Warm air, hoses, mains and data all pass through the back of this laboratory chiller. Sizes in mm: x from the middle (positive towards the mains inlet), z from the bench, depth from the outer face.

- Base: underside z 30.2; M4 at x ±25, ±88, depth 20
- Cover: inner sides x ±108.5, roof z 373.5, corner radius 12.5; M4 at z 350, depth 10
- Two 16 mm ports at x -19 and 36, z 358.5, on a plate 109 x 27 behind the panel, lowered in from above; M4 at x -39 and 56
- 100 N across a port's axis, from any side, 41 outside the plate
- Condenser arms: M4 at ±80/364
- Mains inlet 26.3 x 46.3 at 88/311; upright D-sub 9 at 77/194; USB-B at 77/169
- Overflow: M12, 11 mm flats, at 76/128
- Earth: M4, side next to the mains inlet, z 258, depth 12
- Air duct: x -104 to 63, z 74.5 to 339.5; 0.05 m³/s
- No 12.5 mm sphere passes
- 2,000 a year

Air takes most of this face, so the vents fill the duct's mouth and the electrical openings stand in a strip beside it. There are 1,042 holes of 4.5 mm in two fields, with a square left blank in the upper one. Together they open 166 cm², and the air leaves at 0.05 / 0.0166 = 3 m/s. Webs of about 2 mm remain between them. The turret punch makes this pattern from 1.21 mm steel; the panel is then folded and powder coated.

The notch for the ports is 80 mm wide and open at the top, so plate and ports drop in as one unit. A load of 100 N up or down tips the plate about its edge, 13.5 mm from its two screws, and pulls on them with 100 x 41 / 13.5 = 304 N together. As the notch breaks the upper edge, two screws at x ±80 tie that edge to the condenser's arms.

Side flanges 22 mm deep take the cover's screws, and a foot goes under the base. The overflow's hole has flats, so its fitting cannot turn.

The model, in build123d:

```python
"""Rear panel. x and z are the brief's; the outer face lies at y = 205, and depth runs from it towards -y."""

from build123d import *

UP, DOWN, LEFT, RIGHT, FRONT, REAR = (0, 0, 1), (0, 0, -1), (-1, 0, 0), (1, 0, 0), (0, -1, 0), (0, 1, 0)
CUT, SIDES = Mode.SUBTRACT, (-1, 1)
THICK = 1.52
THIN = 1.21
WIDTH = 220
DEPTH = 430
HEIGHT = 375
COVER_BEND = 12.5
INNER_X = WIDTH / 2 - THICK
PANEL_Y, PANEL_Z, PANEL_GAP, PANEL_FOOT, PANEL_FLANGE, FLANGE_Z, RELIEF = 205, 29, 0.5, 34, 22, (50.5, 357), 1.5
SCREW_Y, SCREW_Z = 195, (40, 350)
FOOT_X = 88
FOOT_Y = 185
CLINCH_HOLE = 5.4
M4_HOLE = 4.8
KEYED_HOLE = (12.2, 11.2, 4)
VENT_D, VENT_X, VENT_PITCH, VENT_COLUMNS, UPPER_VENT_Z, LOWER_VENT_Z = 4.5, 59, (5.5, 6.5), 30, 337, 139
PORT_X = 8.5
PORT_Z = 358.5
PORT_SCREW_PITCH = 95
PORT_NOTCH = 80
PORT_NOTCH_Z = 347
TIE_X = 80
TIE_Z = 364
INLET = (88, 311)
INLET_CUT = (26.5, 46.5)
DATA_X, DSUB_Z, DSUB_PITCH, DSUB_CUT, USB_Z, USB_CUT = 77, 194, 25, (11, 19.5), 169, (11.5, 12.5)
OVERFLOW = (76, 128)


def at(x, y, z, way=UP):
    """A place on a face, with z pointing along way."""
    return Plane((x, y, z), z_dir=way).location


def upright(x, y, z, way):
    """A frame on a front or rear face, with y pointing up."""
    return Plane((x, y, z), x_dir=RIGHT if way == FRONT else LEFT, z_dir=way).location


COVER_SCREWS = [at(s * WIDTH / 2, e * SCREW_Y, z, (s, 0, 0)) for z in SCREW_Z for e in SIDES for s in SIDES]
FEET = [at(s * FOOT_X, e * FOOT_Y, PANEL_Z, DOWN) for e in SIDES for s in SIDES]
PANEL_SCREWS = [at(s * 25, e * FOOT_Y, PANEL_Z, DOWN) for e in SIDES for s in SIDES]
PORT_SCREWS = [at(PORT_X + s * PORT_SCREW_PITCH / 2, PANEL_Y, PORT_Z, REAR) for s in SIDES]
TIE_SCREWS = [at(s * TIE_X, PANEL_Y, TIE_Z, REAR) for s in SIDES]
JACK_SCREWS = [at(DATA_X, PANEL_Y, DSUB_Z + s * DSUB_PITCH / 2, REAR) for s in SIDES]
OVERFLOW_AT = upright(OVERFLOW[0], PANEL_Y, OVERFLOW[1], REAR)
PANEL_STUD = at(INNER_X, PANEL_Y - 12, 258, LEFT)
UPPER_VENTS = [(VENT_X - c * VENT_PITCH[0], UPPER_VENT_Z - (r + c % 2 / 2) * VENT_PITCH[1]) for c in range(VENT_COLUMNS) for r in range(28 - c % 2)
               if not (7 <= c <= 14 and 16 < r + c % 2 / 2 < 25)]  # a square is left blank
LOWER_VENTS = [(VENT_X - c * VENT_PITCH[0], LOWER_VENT_Z - (r + (1 - c % 2) / 2) * VENT_PITCH[1]) for c in range(VENT_COLUMNS) for r in range(9 + c % 2)]


def folded(plane, corners, t, start, end, radius=None):
    """Sheet of thickness t, bent along its middle line through corners."""
    with BuildPart() as sheet:
        with BuildSketch(plane.offset(start)):
            with BuildLine():
                FilletPolyline(corners, radius=(radius or t) + t / 2)
            trace(line_width=t)
        extrude(amount=end - start)
    return sheet.part


def holes(places, d, reach=4):
    """Holes through the sheet of the piece that is being built."""
    with Locations(*places):
        Cylinder(d / 2, 2 * reach, mode=CUT)


def keyed_hole(place):
    with BuildPart() as room:
        with BuildSketch(Plane(place)):
            RectangleRounded(*KEYED_HOLE)
        extrude(amount=2 * THICK, both=True)
    return room.part


def block(x, y, z, mode=Mode.ADD):
    """A box between two values on each axis."""
    with Locations((min(x), min(y), min(z))):
        Box(*(abs(b - a) for a, b in (x, y, z)), align=Align.MIN, mode=mode)


def panel(side):
    """Front (-1) or rear (1): a face with a foot under the base and a flange at each side."""
    y, x, z, edge = side * (PANEL_Y - THIN / 2), INNER_X - THIN / 2, PANEL_Z + THIN / 2, INNER_X - PANEL_GAP
    with BuildPart() as sheet:
        add(folded(Plane.YZ, [(y, HEIGHT - THICK - PANEL_GAP), (y, z), (side * (PANEL_Y - PANEL_FOOT), z)], THIN, -edge, edge))
        fillet(sheet.edges().filter_by(Axis.Y).group_by(Axis.Z)[-1], COVER_BEND - PANEL_GAP)
        for s in SIDES:
            block((s * (INNER_X - 3 * THIN), s * WIDTH), (0, side * DEPTH), (FLANGE_Z[0] - RELIEF, FLANGE_Z[1] + RELIEF), CUT)
        tip = side * (PANEL_Y - PANEL_FLANGE)
        add(folded(Plane.XY, [(-x, tip), (-x, y), (x, y), (x, tip)], THIN, *FLANGE_Z))
        holes(COVER_SCREWS[4:], CLINCH_HOLE)
        holes(FEET + PANEL_SCREWS, M4_HOLE)
    return sheet.part


vents = True

with BuildPart() as rear:
    add(panel(1))
    with BuildSketch(Plane.XZ.offset(-PANEL_Y)):
        with Locations((PORT_X, HEIGHT)):
            RectangleRounded(PORT_NOTCH, 2 * (HEIGHT - PORT_NOTCH_Z), 3)
        with Locations(INLET):
            Rectangle(*INLET_CUT)
        with Locations((DATA_X, DSUB_Z)):
            RectangleRounded(*DSUB_CUT, 3)
        with Locations((DATA_X, USB_Z)):
            Rectangle(*USB_CUT)
    extrude(amount=THIN, mode=CUT)
    holes(PORT_SCREWS + TIE_SCREWS, M4_HOLE)
    holes(JACK_SCREWS, 3.1)
    add(keyed_hole(OVERFLOW_AT), mode=CUT)
    holes([PANEL_STUD], 4)
    if vents:
        holes([at(x, PANEL_Y, z, REAR) for x, z in UPPER_VENTS + LOWER_VENTS], VENT_D)

result = rear.part
```
